A shoe washer doses cleaning solution from a bottle that the user pushes in from the rear and throws away when empty; it must give at least 80 ml and be easy to grip. It lies flat in a sleeve 54 mm deep, 58 × 38 mm at the mouth and 56.9 × 36.9 mm at the floor, with R11 corners, and may stand up to 15 mm out of it. Measured from the sleeve's floor and centre, the outlet passes a 17 mm hole 8 mm below the centre and ends just short of a dock 9.5 mm beyond the floor; a self-closing valve with a 12 mm body, 8 mm long, a 4 mm passage and an inlet for the air that replaces the liquid is welded into it, and 20,000 bottles go out with new machines each year.

A thin, closed bottle with a narrow neck is a blown part, and HDPE stands detergent and welds to a valve of its own kind. The mould's halves part through the neck.

The body is 56 × 36 × 66 mm with R10 corners, so it has about 0.4 mm a side at the sleeve's floor and stands 12 mm out for the fingers. With 1 mm walls it holds about 113 ml.

The neck is 14 mm outside and 12 mm inside, to take the valve, and 9 mm long, which leaves 0.5 mm to the dock. Its lowest point just meets the 3 mm rounding of the bottle's end, so it could not sit lower without cutting into that edge.

The price of lying flat is a puddle: 7 mm of liquid, about 22 ml, stays below the valve's passage. Some 90 ml can be used.

The part in FreeCAD (millimetres):

```python
"""Cartridge."""

import FreeCAD as App
import Part
from FreeCAD import Vector

CARTRIDGE_W = 56
CARTRIDGE_H = 36
CARTRIDGE_L = 66
NECK_D, NECK_L, NECK_DROP = 14, 9, 8


def cartridge_outside(inset=0.0):
    w, h, l = CARTRIDGE_W - 2 * inset, CARTRIDGE_H - 2 * inset, CARTRIDGE_L - 2 * inset
    middle = CARTRIDGE_L / 2
    bottle = Part.makeBox(w, l, h, Vector(-w / 2, inset, -h / 2))
    corners = [e for e in bottle.Edges if e.BoundBox.YLength > l / 2]
    bottle = bottle.makeFillet(10 - inset, corners)
    rims = [e for e in bottle.Edges if abs(e.CenterOfMass.y - middle) > l / 4]
    bottle = bottle.makeFillet(3 - inset, rims)
    neck = Part.makeCylinder(NECK_D / 2 - inset, NECK_L + inset, Vector(0, inset, -NECK_DROP), Vector(0, -1, 0))
    return bottle.fuse(neck)


def make_cartridge():
    """A blown bottle for the cleaning solution, shut by a self-closing valve in its neck; its shoulder lies at y = 0."""
    return cartridge_outside().cut(cartridge_outside(1))


result = make_cartridge()
Part.show(result)
```
